Back and sealed room of an outdoor mains charger: IP54, −25 to +40 °C, 15 W lost inside, 20,000 a year. Datum: x from the centreline, y up from the box's lower rear edge, z from the wall.

- Wall: three 4.8 mm screws.
- Lid: seats at z 62 on ten M3 screws, at x ±88, y 55, 127, 201, 275, and x 0, y 35, 293. Its 4 × 4 mm sponge gasket follows a 159.6 × 241.6 mm rectangle centred at y 164.
- Mains board: underside z 8; M3 screws at x −62 and −8, y 85 and 274; also (61, 92), (62, 274). Its two mains terminals, at x ±33, y 179, need the board propped from behind.
- Cables, 16 mm, enter from below through 25.3 mm holes: vehicle x −45, z 35; supply x 33, z 20, arriving from the wall or along it. Both need clamping.
- Also in the tub's lower wall, at z 47: a stuck-on 12 mm pressure vent over a 5 mm hole at x 40, and an 8 mm hole at x 16 for the grommet of the metal cover's earth lead.
- Cover: 206.2 mm wide inside, rear edge z 34. It hangs on two hooks, 24 × 3 mm, at x ±25, z 5.5, reaching down to y 298; its lower cap screws on at x ±90, z 27.

The room must be tight, insulating and full of fixing points, so I mould it in flame-retardant polycarbonate, with a slide from below for the cable holes.

The back is 3 mm thick and the tub's rim 2.4 mm. The rim ends at z 59.2 while the lid bosses reach z 62: the gasket keeps 2.8 of its 4 mm, a 30% squeeze set by the moulding, not by the screwdriver.

The wall screws stand outside the tub in 5.5 × 8.5 mm slots, so they can't leak into it. A duct 36 mm wide and 37 mm deep, open to the wall and downwards, brings either kind of supply to one hole. Cradles and screw bosses behind both holes take the clamps.

Pockets at the top hold the hooks, with 0.2 mm of play in front. Thirty-six slots in the rear flanks let air rise round the tub. Inside radii of 1.5 mm ease the corners, but make a 5.6 mm section at the flanks that may sink.

CAD program (CadQuery, mm):

```python
"""Housing."""

import cadquery as cq
from math import copysign, radians, tan

DRAFT, SHUT_OFF = 0.6, 3  # walls lean by SHUT_OFF where the mould's halves meet along them
LEAN = tan(radians(DRAFT))
PILOT = 2.4
BOSS = 6.4
WALL_HOLE, CABLE_D = 5.5, 16
COVE, ROOT = 1.5, 0.7  # inside radii of the mouldings: between walls, and at the foot of ribs and bosses
WIDTH, HEIGHT, DEPTH, RAKE, CORNER = 211, 338, 73, 31, 14  # both ends rise by RAKE from wall to front
SLOPE, BACK_TOP = RAKE / DEPTH, HEIGHT - RAKE
BACK_HALF, SEAM, WALL, SKIN = 64, 34, 3, 2.4
TUB_W, TUB_H, TUB_R, TUB_LOW, RIM = 162, 244, 10, 42, 2.4  # sealed room
TUB_MID = (0, TUB_LOW + TUB_H / 2)
LID_Z = 62
GASKET_H = 4
SQUEEZE = 0.3
RIM_Z = LID_Z - GASKET_H * (1 - SQUEEZE)
LID_X, LID_Y = 88, 129
AIR_X, AIR_SPAN, AIR_W, AIR_H, AIR_PITCH, AIR_SLOTS = 92, 148, 15, 3, 6, 9  # air rises between tub and cover
LID_SCREWS = [(s * LID_X, TUB_MID[1] + y) for s in (-1, 1) for y in (-109, -37, 37, 111)] + [(0, TUB_MID[1] + s * LID_Y) for s in (-1, 1)]  # the lid fits one way
WALL_SCREWS, WALL_SLOT = [(-52, 295), (52, 295), (0, 20)], 3  # the slots take up drilling errors
HOOK_SPAN, HOOK_Z, HOOK_W, HOOK_H, HOOK_T, HOOK_PLAY = 50, 5.5, 24, 8, 3, 0.2
GUIDE_SPAN = 160
SIDE_PLAY = 0.3
END_PLAY = 0.6
LUG_X, LUG_Z = 90, 27  # screws of the lower cap
GLAND_X = -45
GLAND_Z = 35
GLAND_HOLE = 25.3
SUPPLY_X = 33
SUPPLY_Y = 70
SUPPLY_Z = 20
DUCT_W = 36
DUCT_H = 37
VENT_X, GROMMET_X, FEED_Z = 40, 16, 47
CLAMPS = [(GLAND_X, 65, GLAND_Z), (SUPPLY_X, 88, SUPPLY_Z)]
CLAMP_SPAN = 24
CLAMP_LIFT = 1
BITE = 0.7
POWER_Z = 8
STANDOFFS = [(x, y) for x in (-62, -8) for y in (85, 274)]
POWER_SCREWS = [(61, 92), (62, 274)]
POLE_PITCH = 12.7
TERMINAL_X = 33
TERMINAL_Y = 179


def level(z0, z1):
    return cq.Plane(origin=(0, 0, z0), xDir=(copysign(1, z1 - z0), 0, 0), normal=(0, 0, copysign(1, z1 - z0)))


def peg(d, z0, z1, draft=DRAFT):
    """Round, d across at z0, drafted toward z1."""
    length, start, way = abs(z1 - z0), cq.Vector(0, 0, z0), cq.Vector(0, 0, copysign(1, z1 - z0))
    if not draft:
        return cq.Workplane(obj=cq.Solid.makeCylinder(d / 2, length, start, way))
    return cq.Workplane(obj=cq.Solid.makeCone(d / 2, d / 2 - length * tan(radians(draft)), length, start, way))


def pad(w, h, r, z0, z1, draft=DRAFT):
    """Rectangular, w x h at z0, drafted toward z1."""
    profile = cq.Sketch().rect(w, h)
    if r:
        profile = profile.vertices().fillet(r)
    return cq.Workplane(level(z0, z1)).placeSketch(profile).extrude(abs(z1 - z0), taper=draft)


def prism(plane, points, reach=400):
    return cq.Workplane(plane).workplane(offset=-reach).polyline(points).close().extrude(2 * reach)


def copies(part, places):
    """The part at each of the places, which are points or locations."""
    shape = part.val()
    return cq.Workplane("XY").pushPoints(places).eachpoint(lambda place: shape.moved(place))


def corners(part, top=DEPTH):
    """A part's sharp inside edges, up to the height of top."""
    found = []
    for edge in part.edges().vals():
        middle = edge.positionAt(0.5)
        faces = edge.ancestors(part.val(), "Face").Faces()
        if len(faces) != 2 or not 0 <= middle.z <= top:
            continue
        normal, other = [face.normalAt(middle) for face in faces]
        if normal.cross(other).Length > 0.5:
            # at an inside edge, the second face rises from the first
            above, below = [
                faces[1].distance(cq.Vertex.makeVertex(*(middle + normal * step).toTuple())) for step in (0.01, -0.01)
            ]
            if above < below:
                found.append(edge)
    return part.newObject(found)


def raked(y0, y1):
    """The layer between two raked planes that leave the wall at y0 and y1."""
    return prism("YZ", [(y + z * SLOPE, z) for y, z in ((y0, -60), (y1, -60), (y1, 140), (y0, 140))])


def downward(x, y, z):
    return cq.Location((x, y, z), (90, 0, 0))


BOTTOM_SEATS = [downward(s * LUG_X, LUG_Z * SLOPE + 0.2, LUG_Z) for s in (-1, 1)]
OUTLET, VENT, GROMMET = downward(GLAND_X, TUB_LOW, GLAND_Z), downward(VENT_X, TUB_LOW, FEED_Z), downward(GROMMET_X, TUB_LOW + 0.8, FEED_Z)
SUPPLY = downward(SUPPLY_X, SUPPLY_Y - SUPPLY_Z * LEAN, SUPPLY_Z)
ENTRIES = [(OUTLET, 36, GLAND_HOLE), (SUPPLY, GLAND_HOLE, GLAND_HOLE), (VENT, 14, 5), (GROMMET, 14, 8)]  # place, level seat, hole


def column(inset=0):
    """The enclosure's plan as an upright bar: round in front, chamfered behind."""
    half, back = WIDTH / 2 - inset, BACK_HALF - inset / 3
    side = [(back, inset), (half, SEAM - 2 + inset / 2), (half, DEPTH - inset)]
    return prism("XZ", side + [(-x, z) for x, z in side[::-1]]).edges("|Y and >Z").fillet(CORNER - inset)


def clamp_seat(drop):
    """Two bosses and a cradle under a cable that runs along y through the origin."""
    ribs = copies(pad(CLAMP_SPAN, 1.2 + 2 * drop * LEAN, 0, -drop, -2), [(0, -2.3), (0, 2.3)])
    bosses = copies(peg(BOSS + 2 * drop * LEAN, -drop, CLAMP_LIFT), [(-CLAMP_SPAN / 2, 0), (CLAMP_SPAN / 2, 0)])
    cable = cq.Workplane("XZ", origin=(0, 10, 0)).circle(CABLE_D / 2 - BITE).extrude(20)
    return cq.Workplane("XY").union(ribs).union(bosses).cut(cable)


def tub_room():
    return pad(TUB_W - 2 * RIM, TUB_H - 2 * RIM, TUB_R - RIM, RIM_Z, -1).translate((*TUB_MID, 0))


def duct(wall=0, start=-SUPPLY_Y):
    heights = (0, DUCT_H + wall)
    side = [(DUCT_W / 2 + wall - z * tan(radians(SHUT_OFF)), z) for z in heights]
    return (
        prism("XZ", side + [(-x, z) for x, z in side[::-1]])
        .translate((SUPPLY_X, 0, 0))
        .intersect(prism("YZ", [(SUPPLY_Y + wall - z * LEAN, z) for z in heights] + [(start, z) for z in heights[::-1]]))
        .edges("not(<Z or <Y)")
        .fillet(RIM / 2 + wall)
    )


grow, pocket = RIM_Z * LEAN, HOOK_Z + HOOK_T / 2 + HOOK_PLAY
lobes = [
    cq.Location(cq.Plane(origin=(x, y, 0), xDir=(x, 0, 0) if x else (0, y - TUB_MID[1], 0), normal=(0, 0, 1)))
    for x, y in LID_SCREWS
]
hooks = [(s * HOOK_SPAN / 2, BACK_TOP - WALL) for s in (-1, 1)]

trough = corners(column().cut(column(WALL))).fillet(COVE)
trough = trough.cut(cq.Workplane("XY", origin=(0, 0, SEAM)).box(400, 1000, 100, centered=(True, True, False)))

body = pad(TUB_W + 2 * grow, TUB_H + 2 * grow, TUB_R + grow, 0, RIM_Z).translate((*TUB_MID, 0)).cut(tub_room())
# the bosses stop the lid and set the gasket's squeeze
body = body.union(copies(peg(10.2, 0, LID_Z, 1), lobes))
body = body.union(copies(pad(9.4, 9.6, 0, 0, LID_Z - 7.5, 1).translate((-4.2, 0, 0)), lobes))
body = body.union(duct(RIM, TUB_LOW + 1)).intersect(column()).union(trough)
body = corners(body, DUCT_H + 5).fillet(COVE)

body = body.union(copies(peg(8.5, 0, POWER_Z), STANDOFFS + POWER_SCREWS))
rests = [(x, y) for x in (-TERMINAL_X, TERMINAL_X) for y in (TERMINAL_Y - 14, TERMINAL_Y + 14)]
body = body.union(copies(pad(5 * POLE_PITCH - 8, 2, 0, 0, POWER_Z), rests))  # rests under the board
for at in CLAMPS:
    body = body.union(clamp_seat(at[2]).translate(at))
lugs = [(s * LUG_X, LUG_Z * SLOPE + 6) for s in (-1, 1)]
body = body.union(copies(pad(BOSS + 2 * LUG_Z * LEAN, 17, 0, 0, LUG_Z + BOSS / 2), lugs))
body = body.union(copies(pad(HOOK_W + 1 + 2 * RIM, 2 * (HOOK_H + RIM), 0, 0, pocket + WALL), hooks))
body = body.intersect(column())
body = corners(body, LUG_Z).fillet(ROOT)

# guides inside the cover's edges
guides = [
    (s * (WIDTH / 2 - SKIN - SIDE_PLAY - 1), TUB_MID[1] + t * GUIDE_SPAN / 2) for s in (-1, 1) for t in (-1, 1)
]
body = body.union(copies(pad(2, 20, 0, SEAM - 3, SEAM + 5, 1), guides))
body = body.intersect(raked(WALL, BACK_TOP - WALL - END_PLAY)).cut(duct())

slots = [
    (s * AIR_X, TUB_MID[1] + t * AIR_SPAN / 2 + (i - (AIR_SLOTS - 1) / 2) * AIR_PITCH)
    for s in (-1, 1)
    for t in (-1, 1)
    for i in range(AIR_SLOTS)
]
body = body.cut(copies(pad(AIR_W, AIR_H + 0.2, 0, SEAM, 0), slots))

body = body.cut(copies(peg(4, LID_Z, LID_Z - 7.5, 0), lobes))
core = pad(9.8, 6.2, 2.5, 0, LID_Z - 10, 1).edges(">Z").fillet(ROOT)
body = body.cut(copies(core.translate((-1.8, 0, 0)), lobes))
body = body.cut(copies(peg(4, POWER_Z, WALL - 0.5, 0), STANDOFFS + POWER_SCREWS))
for x, y, z in CLAMPS:
    screws = [(x - CLAMP_SPAN / 2, y), (x + CLAMP_SPAN / 2, y)]
    body = body.cut(copies(peg(PILOT + 0.1, z + CLAMP_LIFT, z - 10), screws))
    body = body.cut(copies(peg(3.8, 0, z - 12), screws))
for x, y in WALL_SCREWS:
    slot = cq.Workplane("XY", origin=(x, y, 0)).slot2D(WALL_SLOT + WALL_HOLE, WALL_HOLE, 0 if x else 90)
    body = body.cut(slot.extrude(WALL))

# pockets for the top cap's hooks
body = body.cut(copies(pad(HOOK_W + 1, 2 * HOOK_H, 0, 0, pocket).edges("not <Z").fillet(ROOT), hooks))
for place, seat, hole in ENTRIES:
    body = body.cut(copies(peg(seat, 0, 2, 0), [place]))
    body = body.cut(copies(peg(hole, 1, -4, 0), [place]))
body = body.cut(copies(peg(PILOT, 0, -16, 0), BOTTOM_SEATS))

result = body
```
